A weeding robot carries three raking wires out over the neighbouring rice row, and this arm holds them. It plugs into a block on the robot's side, with an 8.1 mm bore 16 mm deep and an M4 set screw from below at half that depth. Measured from the bore's inner end, the vertical 2 mm wire stems stand at 42.2, 78.2 and 114.2 mm, and each must slide up and down by hand and then lock. The arm may reach 160 mm at most, or the robot outgrows its crate. When it runs into a bank the arm takes 70 N horizontally, 124 mm out; mud adds only 3 N per wire. It works wet, and 20 are built a year.

The bore sets an 8 mm round rod. It is 127 mm long, which leaves metal beyond the last wire.

Each wire gets a vertical 2.1 mm hole, crossed by an M3 thread from the side for a set screw, so its height can be set anywhere. These holes make the weak sections. At the first one the bank's push bends the rod with 70 × 82 = 5.7 N m, and with both holes cut the section modulus falls to about 26 mm³: 220 MPa. At the block's mouth the full rod has only 150 MPa.

Alloy 6061 yields near 275 MPa and would leave little in hand, so I take 7075-T6 at about 500 MPa. The rod is turned, drilled on the mill and anodised for wet work.

A flat 0.5 mm deep and 6 mm long on the underside, centred 8 mm from the inner end, receives the block's set screw. It keeps the rod from turning or pulling out. Both ends have 0.4 mm chamfers.

The model, in CadQuery:

```python
"""Side rod. Its inner end lies on z = 0, at the bore's inner end, and it runs outward along z; +y is up on the robot.
ROD_X, ROD_REACH and SIDE_TINES count from the robot's middle; less ROD_X, they count from the bore's inner end."""

import cadquery as cq

LEAD = 0.4  # lead-in chamfer

TRACK_X = 150
FRAME_W = 116
OUTER_T = 3
OUTER_X = TRACK_X + FRAME_W / 2
ROD_D = 8
ROD_REACH = 338
TINE_STEP = 36
TINE_OUT = 297
COIL_TURNS = 3
COIL_PITCH = 2.6
COIL_L = COIL_TURNS * COIL_PITCH
TINE_HOLE, TINE_TAP_L, ROD_FLAT, ROD_FLAT_L = 2.1, 4, 0.5, 6
ROD_X = OUTER_X + OUTER_T
SIDE_TINES = [TINE_OUT + k * TINE_STEP - COIL_L for k in (-1, 0, 1)]  # where the stems stand
ROD_BLOCK = (40, 18, 16)


def tine_seats(places):
    """The hole of each tine, and across it the M3 thread of its set screw."""
    points = [(0, z) for z in places]
    holes = cq.Workplane("XZ").pushPoints(points).circle(TINE_HOLE / 2).extrude(ROD_D / 2 + 1, both=True)
    threads = (
        cq.Workplane("YZ")
        .workplane(offset=ROD_D / 2 - TINE_TAP_L)
        .pushPoints(points)
        .circle(3 / 2)
        .extrude(TINE_TAP_L + 1)
    )
    return holes.union(threads)


def make_side_rod():
    rod = cq.Workplane("XY").circle(ROD_D / 2).extrude(ROD_REACH - ROD_X)
    rod = rod.faces("<Z or >Z").edges().chamfer(LEAD)
    rod = rod.cut(tine_seats([x - ROD_X for x in SIDE_TINES]))
    flat = (
        cq.Workplane("XZ", origin=(0, ROD_FLAT - ROD_D / 2, ROD_BLOCK[2] / 2))
        .rect(ROD_D, ROD_FLAT_L)
        .extrude(ROD_D)
    )
    return rod.cut(flat)  # for the holder's set screw


result = make_side_rod()
```
